- The fixed stump over which a patrol robot's camera mast slides.
- Datum: its foot, welded to a 4 mm steel channel on the deck. Six gussets between the channel and this part reach 70 mm up its walls.
- Mast: square tube, 71 mm inside, beginning 356 mm above the foot. M8 screws enter its front and right walls at 454 and 525 mm. Threaded steel bars inside this part, 10 mm thick, receive them.
- The screws must pull out the play between the mast and this part.
- Cables: bundles up to 28 mm enter at front and rear, 96 mm up, and climb inside to a socket at the top.
- Load: mast and head sway with an estimated 110 N m per g at the foot.
- Sheltered inside the body, but damp.
- One per robot, 100 a year.

A stock 70 x 70 x 4 mm square tube slides into the mast's 71 mm bore and leaves a 62 mm channel for the cables, or 52 mm beside the threaded bars. Stock tube may be 1% over size, which takes 0.7 mm of the play, and the mast's bore varies too, so I try each tube in a piece of mast before I saw it. Shims of 0.2 mm on two adjoining walls stand in for the paint, which adds up to 0.1 mm to each wall. It is S235, because it is welded to a steel channel and has steel bars welded inside. Bare, it would rust in the damp, so it is painted after welding.

I saw it to 556 mm. That gives the mast 200 mm of overlap and leaves 31 mm above the upper screws.

The four screw holes are 9 mm, in the front and right walls. They sit 0.5 mm off the middle, because the screws draw the post into one corner of the mast and take up the 1 mm of play there.

Two 36 mm holes with grommets admit the cables. They are the weakest section: 110 N m there gives about 10 MPa per g, so the holes need no reinforcement. The gussets at the foot are for the channel's 4 mm web, and must stay.

The part in FreeCAD (millimetres):

```python
"""Pedestal post. Its foot lies on z = 0; the robot faces -y, so its right is -x. Sizes that end in _Z are heights above the ground."""

import FreeCAD as App
import Part
from FreeCAD import Vector

TUB_TOP_Z = 337
DECK_T = 3
DECK_Z = TUB_TOP_Z + DECK_T
PEDESTAL_T = 4
POST = 70
POST_WALL = 4
POST_TOP_Z = 900
POST_WAY_Z = 440
POST_WAY_D = 36
MAST = 75
MAST_WALL = 2
MAST_SCREW_Z = (798, 869)
POST_SHIFT = POST / 2 - MAST / 2 + MAST_WALL  # the screws draw the post into the mast's front right corner
CLEAR = {3: 3.4, 4: 4.5, 5: 5.5, 6: 6.6, 8: 9, 10: 11}


def rounded_bar(size, radius, height):
    """Square bar on z = 0 with rounded upright edges."""
    bar = Part.makeBox(size, size, height, Vector(-size / 2, -size / 2, 0))
    uprights = [e for e in bar.Edges if e.BoundBox.ZLength > height / 2]
    return bar.makeFillet(radius, uprights)


def drill(shape, d, depth, *places):
    """Holes into the shape from the places, each a point and a direction."""
    return shape.cut([Part.makeCylinder(d / 2, depth, point, way) for point, way in places])


POST_FOOT_Z = DECK_Z + PEDESTAL_T
POST_SCREWS = [(Vector(-POST_SHIFT, -POST / 2, z - POST_FOOT_Z), Vector(0, 1, 0)) for z in MAST_SCREW_Z]
POST_SCREWS += [(Vector(-POST / 2, -POST_SHIFT, z - POST_FOOT_Z), Vector(1, 0, 0)) for z in MAST_SCREW_Z]
POST_WAYS = [(Vector(0, s * POST / 2, POST_WAY_Z - POST_FOOT_Z), Vector(0, -s, 0)) for s in (-1, 1)]

height = POST_TOP_Z - POST_FOOT_Z
post = rounded_bar(POST, 2 * POST_WALL, height)
post = post.cut(rounded_bar(POST - 2 * POST_WALL, POST_WALL, height))
post = drill(post, CLEAR[8], 2 * POST_WALL, *POST_SCREWS)
post = drill(post, POST_WAY_D, 2 * POST_WALL, *POST_WAYS)

result = post
Part.show(result)
```
